One side of a cooker's tilting head hangs on this pivot, and all the head's cables pass through it. Take the head's outer side face as zero, outward positive.

Inward lie the head's 1 mm skin and a 3 mm cradle, to which the pivot is fixed for good. Outward, a plain bush with a 30 mm bore runs from 3 to 12, flange inward. The head is located on its other side, so here it must float 1.5 each way, yet not come out; a DIN 471 circlip for 30 mm can be fitted from outside. The cables need 22 clear, inside a liner with a 1.5 mm wall. They turn down just beyond, so end within 20.

Load 110 N radial, swinging 120° by hand. The pivot may end up 0.75° askew after fixing. Steam and grease; 1,200 a year.

Liner and cables ask for a 25 mm bore, and the bush allows 30 outside, so this is a tube with a wall of about 2.4. That is ample: 110 N acts 7.5 mm from the head's face, which makes under 1 MPa. It is turned from 304, so it welds to the head's steel.

A 30 mm stub goes 5.5 inward, through skin and cradle, and leaves 1.5 standing for the weld. A 34 mm collar, 1.5 thick, sets its depth against the skin.

The journal is 29.88. The 0.12 of play over a 9 mm bush lets it stand 0.76° askew without binding. Collar and circlip are 12 apart round that bush, which gives the 1.5 of float each way. The groove is 28.6 across, with 2 mm of metal beyond it, and the end lies at 17.

The model, in OpenSCAD:

```openscad
// Left trunnion. z points outward from the outer face of the upright that holds the bush; the head's outer side face is at z = -39.

$fn = 96;

SKIN = 1.0;  // cabinet and head
UPRIGHT_X = 213;
TRUNNION_D = 30;
TRUNNION_PLAY = 0.12;
TRUNNION_BORE = 25;
LEFT_COLLAR_D = 34;
BUSH_L = 9;
BUSH_T = 2;
LEFT_BOSS_Z = -34;
LEFT_END = -22;
LEFT_FLOAT = 1.5;
PIVOT_CLIP_D = 28.6;  // DIN 471 30
PIVOT_CLIP_T = 1.5;
PIVOT_GROOVE = 1.6;
HEAD_R = 174;
CRADLE_T = 3;

// The point at distance c from a towards b.
function toward(a, b, c) = a + c * (b - a) / norm(b - a);

// The half section of a turned piece from its diameters and heights [d, z]; a third number breaks that corner by so much.
function chamfered(steps) =
    let (n = len(steps), p = [for (s = steps) [s[0] / 2, s[1]]])
    [for (k = [0 : n - 1])
        each len(steps[k]) == 3
            ? [for (near = [p[(k + n - 1) % n], p[(k + 1) % n]]) toward(p[k], near, steps[k][2])]
            : [p[k]]];

JOURNAL = TRUNNION_D - TRUNNION_PLAY;
SHELL_Z = HEAD_R - UPRIGHT_X;  // the head's side, from the upright's outer face
STUB_Z = SHELL_Z - SKIN - CRADLE_T - 1.5;
LEFT_SEAT_END = LEFT_BOSS_Z + BUSH_L - BUSH_T;
LEFT_CLIP_Z = LEFT_SEAT_END + LEFT_FLOAT;

// The corners of a pivot circlip's groove, which is wider than the clip on its unloaded side.
function clip_groove(clip_z) =
    let (low = clip_z + PIVOT_CLIP_T - PIVOT_GROOVE, high = clip_z + PIVOT_CLIP_T)
    [[JOURNAL, low], [PIVOT_CLIP_D, low], [PIVOT_CLIP_D, high], [JOURNAL, high]];

LEFT_COLLAR_Z = LEFT_BOSS_Z - BUSH_T - LEFT_FLOAT;
LEFT_TRUNNION_STEPS = [
    [TRUNNION_BORE, STUB_Z, 0.5],
    [TRUNNION_D, STUB_Z, 0.5],
    [TRUNNION_D, SHELL_Z],
    [LEFT_COLLAR_D, SHELL_Z],
    [LEFT_COLLAR_D, LEFT_COLLAR_Z, 0.3],
    [JOURNAL, LEFT_COLLAR_Z],
    each clip_groove(LEFT_CLIP_Z),
    [JOURNAL, LEFT_END, 0.5],
    [TRUNNION_BORE, LEFT_END, 0.5]
];

module trunnion() {
    rotate_extrude()
        polygon(chamfered(LEFT_TRUNNION_STEPS));
}

trunnion();
```
